This open-topped straight length carries fibre cords between two raceway fittings. Heights are from the middle of the floor's underside.

- Each end enters a coupler 15 mm deep; the end stops are 102 mm apart. The U-shaped slot is 2.9 mm wide. Its outer faces are 100.5 mm apart at height 0 and lean out 1.5°; outer corners R 8.25.
- Two 4.4 mm pins per end rise to height 52 from levers at 48.8. They sit 54.6 mm either side, 8.45 mm from the stop, need 0.7 mm free around them, and pull 75 N each.
- Couplers leave room to 60.7 mm out at heights 49 to 71, and 17 mm below the floor, 12.5 to 34.5 mm out.
- A cover rests at height 91 and hooks under 89.3, reaching in to 53.3 mm from the middle.
- Hangers: M6 T-bolts, heads 16 x 5 mm, 47 mm apart below, or at height 60 on either side.
- Cords 30 N/m; 0 to 60 °C; UL 94 V-0.
- 30,000 a year; sites need other lengths.

Sites need other lengths, so this is one constant section: rigid PVC, extruded, parted to 102 mm and drilled. The 2.5 mm wall leaves 0.4 mm of play in the coupler's slot.

Four T-slots take the hangers' bolts, two below and one on each side. Each has a 7 mm mouth and is 16.6 mm wide inside, with 2.2 mm rails.

The lower rail of each side slot doubles as the catch, so no latch has to be added. Its underside is at 49.5 mm, 0.7 mm above the levers. A 6 mm hole, 8.5 mm from the end, leaves at least 0.7 mm round the pin. At 75 N, bearing is 75 / (4.4 x 2.2) = 8 MPa, and shear through the 5.5 mm left to the end is 75 / (2 x 5.5 x 2.2) = 3 MPa.

A bead on each wall top, 1.7 mm high, reaches 53.9 mm from the middle, so the cover's hooks catch 0.6 mm under it.

CAD program (OpenSCAD, mm):

```openscad
// Link channel.

$fn = 96;

BASE = 100;
HEIGHT = 100;
WALL = 2.5;
CORNER = 8;
FLARE = 1.5;  // degrees that the walls lean out
// the bead that a cover hooks under
WALL_TOP = 91;
BEAD_OUT = 1.5;
BEAD_UNDER = 89.3;
LEDGE_Z = 83;
LEDGE_OUT = 1.5;
LEDGE_HIGH = 2;
RAIL_Z = 60;
RAIL_FACE = 60;
RAIL_WIDE = 21;
RAIL_WALL = 2.2;
SLOT_MOUTH = 7;
FOOT_Y = 23.5;  // the two T-slots under the floor
// a hole through the lower rail at each coupled end, for a lock's pawl
CATCH_D = 6;
CATCH_Y = 54.6;
CATCH_AT = 8.5;
LINK_LONG = 138;
COUPLER_AT = 17;
WEB = 2;
DUCT_AT = COUPLER_AT + WEB / 2;  // where the next duct begins
CATCH_Z = RAIL_Z - RAIL_WIDE / 2;
BEAD_Y = BASE / 2 + WALL_TOP * tan(FLARE) + BEAD_OUT;

length = LINK_LONG - 2 * DUCT_AT;

// The outside of a duct's wall at height z.
function side(z) = BASE / 2 + z * tan(FLARE);

// A symmetric outline from its +x half.
function both_sides(half) = concat(
    half,
    [for (i = [len(half) - 1 : -1 : 0]) [-half[i][0], half[i][1]]]
);

// Points along an arc, both ends included.
function arc(centre, r, start, end, steps = $fn / 4) = [
    for (i = [0 : steps])
        let (a = start + (end - start) * i / steps)
            centre + r * [cos(a), sin(a)]
];

// The outline of the filled duct, grown outward.
module duct(grow, top) {
    r = CORNER + grow;
    centre = [side(CORNER) + grow - r / cos(FLARE), CORNER];
    polygon(both_sides(concat(
        arc(centre, r, -90, -FLARE),
        [[side(top) + grow, top]]
    )));
}

// The outline of two hooked rails that stand from x = root to x = face.
module t_slot(root, face) {
    edge = RAIL_WIDE / 2;
    inner = [face - RAIL_WALL, edge - RAIL_WALL];
    for (m = [0, 1])
        mirror([0, m])
            polygon(concat(
                [[root, edge]],
                arc(inner, RAIL_WALL, 90, 0),
                [
                    [face, SLOT_MOUTH / 2],
                    [face - RAIL_WALL, SLOT_MOUTH / 2],
                    inner,
                    [root, edge - RAIL_WALL]
                ]
            ));
}

module bead() {
    translate([0, (BEAD_UNDER + WALL_TOP) / 2])
        square([2 * BEAD_Y, WALL_TOP - BEAD_UNDER], center = true);
}

module ledge() {
    translate([0, LEDGE_Z])
        square([2 * (side(LEDGE_Z) + LEDGE_OUT), LEDGE_HIGH], center = true);
}

module rail() {
    translate([0, RAIL_Z])
        t_slot(BASE / 2, RAIL_FACE);
}

// Rooted halfway into the floor.
module foot() {
    translate([FOOT_Y, 0])
        rotate(-90)
            t_slot(-WALL / 2, RAIL_FACE - side(RAIL_Z));
}

module profile() {
    difference() {
        union() {
            duct(0, WALL_TOP);
            bead();
            ledge();
            for (m = [0, 1])
                mirror([m, 0]) {
                    rail();
                    foot();
                }
        }
        duct(-WALL, HEIGHT);
    }
}

module catch_holes() {
    for (x = [CATCH_AT, length - CATCH_AT], y = [-CATCH_Y, CATCH_Y])
        translate([x, y, CATCH_Z])
            cylinder(d = CATCH_D, h = 3 * RAIL_WALL, center = true);
}

difference() {
    rotate([90, 0, 90])
        linear_extrude(height = length)
            profile();
    catch_holes();
}
```
